Inside a robot's wrist, this part takes 0.18 N m at up to 4,000 rpm from a belt pulley to a mitre gear. Measured outwards along its axis from the wrist's centre, the gear (8 mm bore, M3 set screw at 16 mm) ends, with its shim, at 20.5 mm and must be held there; two ball bearings of 8 mm bore and 5 mm width start at 21.5 and 36 mm with a ground sleeve between their inner rings; a spacer fills 41 to 44.5 mm, where the pulley begins, with an 8 mm bore, a 2 mm keyway and a recess for an end washer whose floor is at 51.3 mm. It must keep 6 mm from the centre, runs in grease at the gear, and 400 are made a year.

Torsion in an 8 mm shaft is only 16 × 180 / (π × 8³) = 1.8 MPa, so the bores of gear, bearings and pulley set the size. I turn it from 42CrMo4 bar, which gives firm threads and key flanks without further treatment.

It runs from 8 to 51 mm. A collar 10.5 mm across and 1 mm long does two jobs: one face locates the gear's shim, the other the first bearing. Everything outboard is clamped against it by an M3 screw in the shaft's end. The shaft stops 0.3 mm short of the recess's floor, so the washer presses on the pulley.

The bearing length is 8 mm h6. Both ends are 0.02 mm smaller, so bearings, gear and pulley slide on.

A flat 0.5 mm deep and 5 mm long takes the gear's set screw. The keyway is 1.2 mm deep and runs out at the end, with 1.3 mm of steel between it and the M3 thread.

The part in OpenSCAD (millimetres):

```openscad
// Cross shaft.

$fn = 96;

LEAD_IN = 0.5;
PITCH = 0.5;  // of the M3 end screw
FLAT = 0.5;  // on the shafts of the mitre gears

// A parallel key to DIN 6885 A, on the +x side of its shaft
KEY_WIDTH = 2;
KEY_DEEP = 1.2;  // in the shaft
KEY_LENGTH = 6;

END_SCREW_D = 3;
END_SCREW_DEPTH = 6;
MOTOR_SHAFT_L = 12;
PULLEY_FLANGE_T = 1.25;
CROSS_BEARING_BORE = 8;
MITRE_BACK = 20;
MITRE_SCREW_Z = 16;
MITRE_SHIM_T = 0.5;
MITRE_SHOULDER = MITRE_BACK + MITRE_SHIM_T;
BLADE_W = 39;
WRIST_BELT_Y = 45.75;
WRIST_SHOULDER_Y = WRIST_BELT_Y - PULLEY_FLANGE_T;
WRIST_SHAFT_Y = BLADE_W + MOTOR_SHAFT_L;
KNUCKLE = 26;
TRUNNION_L = 15;
TRUNNION_PILOT = 4.5;
CROSS_END = [8, WRIST_SHAFT_Y];
CROSS_COLLAR = 10.5;

CROSS_R = CROSS_BEARING_BORE / 2;
END_R = CROSS_R - 0.01;
CROSS_PROFILE = [
    [0, CROSS_END[0]],
    [END_R - LEAD_IN, CROSS_END[0]],
    [END_R, CROSS_END[0] + LEAD_IN],
    [END_R, MITRE_SHOULDER],
    [CROSS_COLLAR / 2, MITRE_SHOULDER],
    [CROSS_COLLAR / 2, KNUCKLE - TRUNNION_PILOT],
    [CROSS_R, KNUCKLE - TRUNNION_PILOT],
    [CROSS_R, KNUCKLE + TRUNNION_L],
    [END_R, KNUCKLE + TRUNNION_L + 1],
    [END_R, CROSS_END[1] - LEAD_IN],
    [END_R - LEAD_IN, CROSS_END[1]],
    [0, CROSS_END[1]]
];
CROSS_FLAT = [MITRE_SCREW_Z - 2.5, MITRE_SCREW_Z + 2.5];
WRIST_KEY_Y = WRIST_SHOULDER_Y + 0.3;

eps = 0.01;

// A set screw's flat, on the +x side of the shaft.
module flat(d, z0, z1) {
    translate([d / 2 - FLAT, -d / 2, z0])
        cube([2 * FLAT, d, z1 - z0]);
}

// A key's seat in a shaft of diameter d; the key begins at z.
module keyway(d, z, runs_out = 0) {
    length = KEY_LENGTH + runs_out;
    translate([d / 2 - KEY_DEEP, 0, z + length / 2])
        rotate([0, 90, 0])
            linear_extrude(KEY_WIDTH)
                hull()
                    for (side = [-1, 1])
                        translate([side * (length - KEY_WIDTH) / 2, 0])
                            circle(d = KEY_WIDTH);
}

// A blind tapped hole, down from z, with its core drilled two pitches deeper.
module end_hole(z) {
    translate([0, 0, z - END_SCREW_DEPTH])
        cylinder(d = END_SCREW_D, h = END_SCREW_DEPTH + eps);
    translate([0, 0, z - END_SCREW_DEPTH - 2 * PITCH])
        cylinder(d = END_SCREW_D - PITCH, h = 2 * PITCH + eps);
}

difference() {
    rotate_extrude() polygon(CROSS_PROFILE);
    flat(2 * CROSS_R, CROSS_FLAT[0], CROSS_FLAT[1]);
    keyway(2 * CROSS_R, WRIST_KEY_Y, 2);
    end_hole(CROSS_END[1]);
}
```
